Heat from an optical module's circuit board has a second way out through the housing's floor, across a gap of 1.5 mm that varies with the board's thickness. The piece that fills this gap must also press the board gently upward against its seat. It stands in a shallow recess, 10.5 mm square with corners of 1 mm radius; the board gives off up to 2 W in all, the housing reaches 70 °C, and 200,000 pieces are needed a year.

A soft filler suits a gap that varies, so I use ceramic-filled silicone sheet of 6 W/m K, die-cut, with one adhesive face to hold it on the board during assembly. At 2 mm thick it is squeezed by a quarter at the nominal gap. That keeps it touching a thin board and supplies the upward push.

Squeezed silicone keeps its volume and spreads. A 9 mm square, 2 thick, grows to about 10.4 mm square at 1.5, which just stays inside the recess; a larger one would crowd its walls. Spread like that it passes heat at about 1.5/(6 x 0.107) = 2.3 K/W. The corners have a 1 mm radius, like the recess, which a steel-rule die cuts easily.

CAD program (OpenSCAD, mm):

```openscad
// Thermal pad.

$fn = 96;

PAD_R = 1;
PAD_SIZE = 9;
PAD_T = 2;
length = PAD_SIZE;
width = PAD_SIZE;
thickness = PAD_T;
r = PAD_R;

linear_extrude(thickness)
    offset(r = r)
        square([length - 2 * r, width - 2 * r], center = true);
```
